The stern end of a buoy's sealed electronics housing is closed by this lid, through which all its connections pass: one socket with an M16 thread and a 20 mm flange, and four fittings with M10 threads, up to 17 mm across flats outside, each with an O-ring outside and a nut inside of up to 19 mm across flats. It sits on a flange whose outer face is the datum, 114.3 mm in diameter with a 92 mm bore, an O-ring groove from 94.1 to 100.9 mm across, and six M3 threads 7.9 mm deep on a 108 mm circle for 12 mm screws. Inside pressure can reach 0.7 bar, the outside is lake water, fingers must reach each fitting, and 20 are made a year.

I turn it from 6061-T6 and anodise it, since O-rings seal on both its faces. It matches the flange at 114.3 mm, and at 6.5 mm thick it leaves 5.5 mm of each screw in the thread. A pilot of 91.8 mm, 2 mm deep, centres it in the bore.

An 84 mm recess inside leaves a web 3 mm thick, which gives the nuts room on short shanks and saves weight. At 0.7 bar a plain web held at its rim sees 0.75 x 0.07 x 42²/3² = 10 MPa. Even several times that round the holes is far below the metal's strength.

The five holes, one of 16.2 mm and four of 10.2 mm, are evenly spaced on a 54 mm circle. Neighbours are 31.7 mm apart, so about 12 mm stays free between heads for fingers, and the largest nut still fits within the recess. Hole edges are broken by only 0.2 mm to keep the sealing faces wide.

The model, in FreeCAD:

```python
"""End cap."""

import math
import FreeCAD as App
import Part
from FreeCAD import Vector

M3_HOLE = 3.4
TUBE_D = 114.3
CLOCK = 49  # the x axis, above level once the lid is mounted
LID_SCREWS, LID_CIRCLE = 6, 108
CAP_T, CAP_PILOT_D, CAP_PILOT_L, CAP_RECESS_D, CAP_WEB = 6.5, 91.8, 2, 84, 3
EDGE, LID_EDGE = 0.5, 0.3  # lead-ins and broken edges
PORT_SIZES = {"sonde": 16.2, "switch": 10.2, "charge": 10.2, "relief": 10.2, "vent": 10.2}  # for M16 and M10 bulkhead threads
PORT_CIRCLE, PORT_EDGE = 54, 0.2
PORT_CLOCK = 18  # the sonde's port, from level
DOWN = Vector(0, 0, -1)


def polar(r, degrees):
    return r * math.cos(math.radians(degrees)), r * math.sin(math.radians(degrees))


LID_HOLES = [polar(LID_CIRCLE / 2, (k + 0.5) * 360 / LID_SCREWS) for k in range(LID_SCREWS)]
PORT_HOLES = {name: polar(PORT_CIRCLE / 2, CLOCK - PORT_CLOCK - k * 360 / len(PORT_SIZES)) for k, name in enumerate(PORT_SIZES)}


def rims(part, z):
    """The round edges at height z."""
    return [e for e in part.Edges if isinstance(e.Curve, Part.Circle) and abs(e.CenterOfMass.z - z) < 0.01]


cap = Part.makeCylinder(TUBE_D / 2, CAP_T)
cap = cap.fuse(Part.makeCylinder(CAP_PILOT_D / 2, CAP_PILOT_L, Vector(0, 0, 0), DOWN)).removeSplitter()
cap = cap.makeChamfer(LID_EDGE, rims(cap, CAP_T))
cap = cap.makeChamfer(EDGE, rims(cap, -CAP_PILOT_L))

cuts = [Part.makeCylinder(M3_HOLE / 2, CAP_T + CAP_PILOT_L, Vector(x, y, CAP_T), DOWN) for x, y in LID_HOLES]
cap = cap.cut(cuts)
cap = cap.cut(Part.makeCylinder(CAP_RECESS_D / 2, CAP_T, Vector(0, 0, CAP_T - CAP_WEB), DOWN))
for name, d in PORT_SIZES.items():
    top = Vector(*PORT_HOLES[name], CAP_T)
    sink_r = d / 2 + PORT_EDGE
    cap = cap.cut(Part.makeCylinder(d / 2, CAP_T + CAP_PILOT_L, top, DOWN))
    cap = cap.cut(Part.makeCone(sink_r, 0, sink_r, top, DOWN))  # 90 degree countersink

result = cap
Part.show(result)
```
